Background: a stacking cake box is held shut by a swinging latch at each end of each layer. All positions are from the pivot axis, with the latch shut and upright.

- It hangs on three fixed 3.5 mm bars on that axis. Their free lengths are 22.8 mm in the middle and 16.8 mm centred 53.5 mm to each side.
- It catches two lugs on the piece above, centred 28.5 mm to each side. They are 28 mm wide and 2.8 mm thick, with tops 10.3 mm above the axis and noses 6.5 mm outside it. A gusset on each lug ends 2.4 mm inside the axis and can serve as a stop.
- Below each lug a fixed shelf, 31 mm wide, reaches out to the axis.
- Lifting the box pulls each lug up with 18.5 N, and this must never open the latch.
- One fingertip opens it, with 10 to 30 N.
- It goes on without tools and is washed in hot water. We need 400,000 a year.

The load itself should keep the latch shut. I place its two pads so that they bear 1 mm outside the pivot, and an upward pull on the lugs then turns the flap inward. To shut, 33 degree ramps on the pads ride up the lugs' noses, and the pads spring about 1.5 mm over them. I estimate 12 to 16 N to open it, but only 7 N at the loosest tolerances, to be tested on samples.

Two windows, 35 mm wide, clear the lugs and shelves and leave three legs. Each leg ends in a fork with a 4.1 mm bore that hooks under its bar. Barbs narrow the outer forks to 2.9 mm, so they snap over the 3.5 mm bars and stay on.

The flap is 2.4 mm thick with a raised bead round its edge. Its top leans out 35 degrees to let a fingertip in behind it.

Clarified polypropylene suits the repeated flexing. At this volume I injection-mould it flat, without slides: openings behind the outer forks let the tool reach in and form the barbs.

CAD program (CadQuery, mm):

```python
"""Latch. x along the pivot, y up the flap, z outward. Its pads spring over the lugs' noses: lugs, rim and top bar each give a little."""

from math import radians, tan
import cadquery as cq

TIER = 82
DRAFT = 1
SEAT_Z = 7.5  # ribs and lugs stand on the lip of the bin below
LIP_Z = TIER + SEAT_Z
FLANGE_Z = 83
FLANGE_R = 1
PIVOT_Z = FLANGE_Z - FLANGE_R
BAR_D, BORE_D, THROAT = 3.5, 4.1, 2.9
THROAT_Z = -((BORE_D**2 - THROAT**2) ** 0.5) / 2
LATCH_Z = PIVOT_Z + (BORE_D - BAR_D) / 2 - 0.05  # shut, the latch is drawn up against its bars
CLIP_W, LEAD_IN = 5, 1.6
KNUCKLE_R = 4.1
LATCH_W, LATCH_TOP_W, LATCH_H, LATCH_T, LATCH_R = 122, 106, 23, 2.4, 20
FLARE_Y, FLARE, FLARE_R = 14, 35, 8
LATCH_BEAD_W, LATCH_BEAD_H = 2, 0.6
WINDOW_W, WINDOW_H, WINDOW_R, WINDOW_RIM = 35, 12, 4, 1.5
LUG_Y = 28.5
LUG_H = 2.8
PAD_W, PAD_L, PAD_LAND, PAD_RAMP = 8, 3.6, 0.4, 33
PAD_Y = LIP_Z + LUG_H - LATCH_Z
PLAY = 0.1
FORK_W = LATCH_W / 2 - LUG_Y - WINDOW_W / 2
FORK_XS = [side * (LATCH_W - FORK_W) / 2 for side in (1, -1)]
LEGS = [(0, 2 * LUG_Y - WINDOW_W), *[(x, FORK_W) for x in FORK_XS]]  # middle, width


def lean(height, angle=DRAFT):
    return height * tan(radians(angle))


def outline(bottom, top, radius):
    """A symmetric sketch from its right-hand corners, the top ones rounded."""
    (x0, y0), (x1, y1) = bottom, top
    corners = [(x0, y0), (x1, y1), (-x1, y1), (-x0, y0), (x0, y0)]
    return cq.Sketch().polygon(corners).vertices(">Y").fillet(radius)


def window_pair(width, height, radius):
    """Rounded rectangles centred on the two lugs."""
    return cq.Sketch().rarray(2 * LUG_Y, 1, 2, 1).rect(width, height).reset().vertices().fillet(radius)


def drafted(sketch, start, end, angle=DRAFT):
    """The sketch extruded from z = start up to end; its sides lean in by angle, or out if that is negative."""
    return cq.Workplane("XY", origin=(0, 0, start)).placeSketch(sketch).extrude(end - start, taper=angle)


def across(x, width):
    """The YZ workplane from which an extrusion by width is centred on x."""
    return cq.Workplane("YZ", origin=(x - width / 2, 0, 0))


def clip_window():
    """Opening behind a clip of the latch, through which the mould forms its barbs."""
    top = 2 * KNUCKLE_R
    depth = top - THROAT_Z
    return (
        cq.Workplane(cq.Plane(origin=(0, 0, top), xDir=(1, 0, 0), normal=(0, 0, -1)))
        .rect(CLIP_W + 2 * lean(depth), BORE_D + 2 * PLAY + 2 * lean(depth))
        .extrude(depth, taper=DRAFT)
    )


def under_flap(z):
    """All that lies inward of the latch's flared middle surface, moved outward by z."""
    bend = FLARE_Y - lean(z, FLARE / 2)
    return (
        across(0, 2 * LATCH_W)
        .polyline([(-LATCH_W, z), (bend, z), (LATCH_W, z + lean(LATCH_W - bend, FLARE)), (LATCH_W, -LATCH_W), (-LATCH_W, -LATCH_W)])
        .close()
        .extrude(2 * LATCH_W)
        .edges(cq.selectors.NearestToPointSelector((0, bend, z)))
        .fillet(FLARE_R - z)
    )


def latch_windows():
    spread = lean(2 * LATCH_T)
    sketch = window_pair(WINDOW_W + 2 * spread, 2 * (WINDOW_H + spread), WINDOW_R + spread)
    return drafted(sketch, -LATCH_T, LATCH_T)


half = LATCH_T / 2
latch = (
    drafted(outline((LATCH_W / 2, 0), (LATCH_TOP_W / 2, LATCH_H), LATCH_R), -half, LATCH_H)
    .intersect(under_flap(half + LATCH_BEAD_H))
    .cut(under_flap(-half))
)

# A rounded bead runs round the outer face, and a rim round each window
sides = [e for f in latch.faces().vals() if 0 < f.normalAt().z < 0.1 and f.Center().y > 1 for e in f.Edges()]
outer = [e for f in latch.faces().vals() if f.normalAt().z > 0.5 for e in f.Edges()]
latch = latch.newObject([e for e in outer if any(e.isSame(s) for s in sides)]).fillet(0.7)
field = drafted(
    outline(
        (LATCH_W / 2 - LATCH_BEAD_W, -1),
        (LATCH_TOP_W / 2 - LATCH_BEAD_W + 0.3, LATCH_H - LATCH_BEAD_W),
        LATCH_R - LATCH_BEAD_W,
    ),
    0,
    LATCH_H / 2,
    -DRAFT,
)
rims = drafted(
    window_pair(WINDOW_W + 2 * WINDOW_RIM, 2 * (WINDOW_H + WINDOW_RIM), WINDOW_R + WINDOW_RIM),
    0,
    LATCH_H / 2,
)
latch = latch.cut(field.cut(rims).cut(under_flap(half))).cut(latch_windows())

# A ramped pad on each window's top edge bears on the lug, just outside the pivot: the load draws the latch shut
for x in (-LUG_Y, LUG_Y):
    pad = (
        across(x, PAD_W)
        .polyline([
            (WINDOW_H + 1, half - PAD_L),
            (WINDOW_H + 1.5, 0),
            (WINDOW_H, half),
            (PAD_Y, half),
            (PAD_Y, half - PAD_LAND),
            (PAD_Y + lean(PAD_L - PAD_LAND, PAD_RAMP), half - PAD_L),
        ])
        .close()
        .extrude(PAD_W)
    )
    latch = latch.union(pad)

# All three legs end in forks that hook under the pivot bars; barbs in the outer two snap over them
for x, w in LEGS:
    latch = latch.union(across(x, w).circle(KNUCKLE_R).extrude(w))
bore = (
    across(0, 2 * LATCH_W)
    .moveTo(BORE_D / 2, 0)
    .threePointArc((0, BORE_D / 2), (-BORE_D / 2, 0))
    .lineTo(-BORE_D / 2 - lean(KNUCKLE_R), -KNUCKLE_R)
    .lineTo(BORE_D / 2 + lean(KNUCKLE_R), -KNUCKLE_R)
    .close()
    .extrude(2 * LATCH_W)
)
latch = latch.cut(bore)
for x in FORK_XS:
    latch = latch.cut(clip_window().translate((x, 0, 0)))
    for side in (1, -1):
        barb = (
            across(x, CLIP_W)
            .polyline([
                (side * (BORE_D / 2 + 0.2), THROAT_Z),
                (side * THROAT / 2, THROAT_Z),
                (side * (BORE_D / 2 + PLAY), THROAT_Z - LEAD_IN),
            ])
            .close()
            .extrude(CLIP_W)
        )
        latch = latch.union(barb)

result = latch
```
